A prosthetic foot has a stiff upper plate and a springy heel leaf below it. This part fills the gap between them and softens heel strike.

Datum: the floor point under the shin tube, X forward.
- Above: a flat plate, underside 62.7 mm over the floor, from X = -25 to 21, 42 wide. Four flush screw heads lie in it at X and Y = ±12 and are tightened beforehand.
- Below: the leaf's top face, 39.4 mm over the floor at X = -25, falling forward at 9°. It is at least 38 wide here. Four 7.5 mm holes go through it at X and Y = ±12, by which a driver reaches the screws before this part goes in.
- Load: nine tenths of a 1.6 kN heel strike, about 1.4 kN, at every step.
- It sits inside a soft foot shell that can get wet, at -10 to 60 °C.
- It must stay in place without tools or clips.
- 5,000 a year.

The gap is a wedge, so the cushion is one too: about 23 mm high at the rear, and deeper toward the front. Microcellular polyurethane of 500 kg/m³ gives way at each step and recovers. It has to be a polyether type, since water and warmth break polyester types down. It is moulded in a tool parted down the middle, since both flanks are flat and alike.

It is 32 mm wide, which keeps it inside the leaf's 38 with room to bulge. The top runs from X = -25 to 8. The front face slopes out to X = 22 at the bottom, which spreads the load on the flexing leaf.

Corners are rounded 3 mm so that tears don't start there. That leaves about 28 x 32 mm of flat top: 1,440 N / 900 mm² = 1.6 MPa. How far it sinks under that has to be tested. Flat faces above and below are bonded to plate and leaf, so it needs no fixings.

The part in CadQuery (millimetres):

```python
"""Heel cushion. Microcellular polyurethane, 500 kg/m3; it stands over the heel and carries nine tenths of the heel strike."""

import math
import cadquery as cq


def sin(degrees):
    return math.sin(math.radians(degrees))


def cos(degrees):
    return math.cos(math.radians(degrees))


def tan(degrees):
    return math.tan(math.radians(degrees))


SOLE_T = 4
SOLE_Z = 18
SOLE_BEND_X = 88
SOLE_R = 40
SOLE_RISE = 9
KEEL_Z = 69
PLATE_T = 6.35
PLATE_Z = KEEL_Z - PLATE_T
CUSHION_X, CUSHION_W = (-25, 8), 32
SOLE_HEEL = cq.Plane(
    origin=(SOLE_BEND_X - (SOLE_R + SOLE_T) * sin(SOLE_RISE), 0, SOLE_Z + (SOLE_R + SOLE_T) * (1 - cos(SOLE_RISE))),
    xDir=(cos(SOLE_RISE), 0, -sin(SOLE_RISE)),
    normal=(sin(SOLE_RISE), 0, cos(SOLE_RISE)),
)  # underside of the heel arm, from the bend

top = SOLE_HEEL.toWorldCoords((0, 0, SOLE_T))
floor = lambda x: (x, top.z + (top.x - x) * tan(SOLE_RISE))
rear, front = CUSHION_X
cushion = (
    cq.Workplane("XZ")
    .polyline([floor(rear), floor(front + 14), (front, PLATE_Z), (rear, PLATE_Z)])
    .close()
    .extrude(CUSHION_W / 2, both=True)
    .edges("|Y")
    .fillet(3)
)

result = cushion
```
